The back of a display robot's hand is a see-through shell that also carries the frame with the fingers. Dimensions are from the wrist centre: X toward the fingers, Y toward the thumb, Z out of the back.
- It stands on a wrist plate at X 27, with holes for M3 screws at (Y, Z) = (4, 10) and (18, 8).
- Three 8 mm posts end at Z 4, at (X, Y) = (34.5, 33.5), (39.5, 24) and (49, 22.5). Each has a pilot 5.9 mm across and 1.8 mm long.
- An M3 screw rises through each post to Z 11. It ends in a metal cap with a 6.5 mm head and a stem 4.4 mm across and 5 mm long.
- A black heel adjoins along (27, 0), (36.5, 0), (41, 7), (47, 11) and (62, 11.8), with rounded corners.
- Hoses pass below Z 4 and loop round the sides: at most 40 mm long, 45 mm wide and up to Z 20.
- A fingertip load pulls it off the plate with 62 N.

Three a year, handled by visitors.

It must be clear and stand handling, so I choose polycarbonate, milled from plate, with the dome cut by a ball mill and then polished. At three a year a mould isn't worth making.

The underside is flat at Z 4, above the hoses. A 3 mm upright skirt leads into a crown that rises to Z 17, and a lobe toward the thumb covers the outermost post.

Under each cap I sink a 6.7 mm pocket with its floor at Z 11.5. Below it a 4.5 mm hole, 5.5 mm long, takes the 5 mm stem. A 6 mm recess, 2 mm deep, centres the post's pilot from underneath, so the post's shoulder bears on the flat.

The plate's screws go into metal inserts, in two 4 mm holes 9 mm deep, and each carries about 31 N. Toward the heel I leave 0.1 mm.

The part in CadQuery (millimetres):

```python
"""Palm block. The clear back of the hand: a dome with a lobe toward the thumb. All its threads are metal inserts."""

import math
import cadquery as cq

SLIP = 0.1  # play of a seat that is pushed or cemented in
WRIST_HALF = 23
PLATE_T = 4
PALM_X = WRIST_HALF + PLATE_T
BLOCK_Z, DOME_FLAT, DOME_LEVELS = 4, 0.3, 12
PALM_DOME = dict(
    outline=[(17, 0), (27, -5), (40, -2), (52, 5), (60, 12), (62, 19.5), (59, 26), (52, 31), (46, 31.5), (41.5, 32), (39.5, 36.5), (35, 39), (30, 37),
             (29.2, 32), (29.4, 27.5), (26.6, 23), (18, 18), (14, 10)],
    crown=(38, 17), foot=7, top=17, full=2.6)
HEEL_OUTLINE = [(PALM_X, -23, 0), (40.5, -23, 2), (43, -28.3, 1.2), (56.5, -14.5, 18), (62, 11.8, 6), (47, 11, 10), (41, 7, 6), (36.5, 0, 4), (PALM_X, 0, 0)]
BLOCK_SCREWS = [(4, 10), (18, 8)]
INSERT_D = 4.5
BLOCK_INSERT_D, BLOCK_INSERT_L = 4, 8  # knurled M3 heat-set insert
POSTS = [(34.5, 33.5), (39.5, 24), (49, 22.5)]
POST_SEAT = 11.5
CAP_D = 6.5
POST_PILOT = 6
POST_PILOT_L = 1.8


def rounded_outline(outline):
    """A sketch from its corners, each with its radius."""
    points = [p[:2] for p in outline]
    sketch = cq.Sketch().polygon(points + points[:1])
    for x, y, r in outline:
        if r:
            sketch = sketch.vertices(cq.selectors.NearestToPointSelector((x, y, 0))).fillet(r).reset()
    return sketch


POST_PILOT_SEAT, CAP_SEAT = POST_PILOT_L + 2 * SLIP, CAP_D + 2 * SLIP


def dome(outline, crown, foot, top, full):
    """An upright skirt from the palm's hose room, and a crown whose outline draws in toward its middle."""
    rings, last = [], math.acos(DOME_FLAT ** (full / 2))
    cx, cy = crown
    for k in range(DOME_LEVELS + 1):
        turn = last * (1 - math.cos(0.85 * math.pi * k / DOME_LEVELS)) / (1 - math.cos(0.85 * math.pi))
        size, rise = math.cos(turn) ** (2 / full), (math.sin(turn) / math.sin(last)) ** (2 / full)
        z = foot + (top - foot) * rise
        points = [cq.Vector(cx + (x - cx) * size, cy + (y - cy) * size, z) for x, y in outline]
        rings.append(cq.Wire.assembleEdges([cq.Edge.makeSpline(points, periodic=True)]))
    body = cq.Workplane(obj=cq.Solid.makeLoft(rings))
    skirt = cq.Solid.extrudeLinear(body.faces("<Z").val(), cq.Vector(0, 0, BLOCK_Z - foot))
    return body.union(cq.Workplane(obj=skirt))


def post_holes(z, d, depth):
    return cq.Workplane("XY", origin=(0, 0, z)).pushPoints(POSTS).circle(d / 2).extrude(depth)


palm_side = cq.Workplane("XY", origin=(PALM_X, 0, 0)).box(100, 100, 100, centered=(False, True, True))
heel = cq.Workplane("XY", origin=(-SLIP, SLIP, 0)).placeSketch(rounded_outline(HEEL_OUTLINE)).extrude(PALM_DOME["top"])
screw_holes = (
    cq.Workplane("YZ", origin=(PALM_X, 0, 0))
    .pushPoints(BLOCK_SCREWS)
    .circle(BLOCK_INSERT_D / 2)
    .extrude(BLOCK_INSERT_L + 1)
)

result = (
    dome(**PALM_DOME)
    .intersect(palm_side)
    .cut(heel)
    .cut(post_holes(POST_SEAT, CAP_SEAT, PALM_DOME["top"]))
    .cut(post_holes(BLOCK_Z, POST_PILOT, POST_PILOT_SEAT))
    .cut(screw_holes)
    .cut(post_holes(BLOCK_Z, INSERT_D, POST_SEAT - BLOCK_Z))
)
```
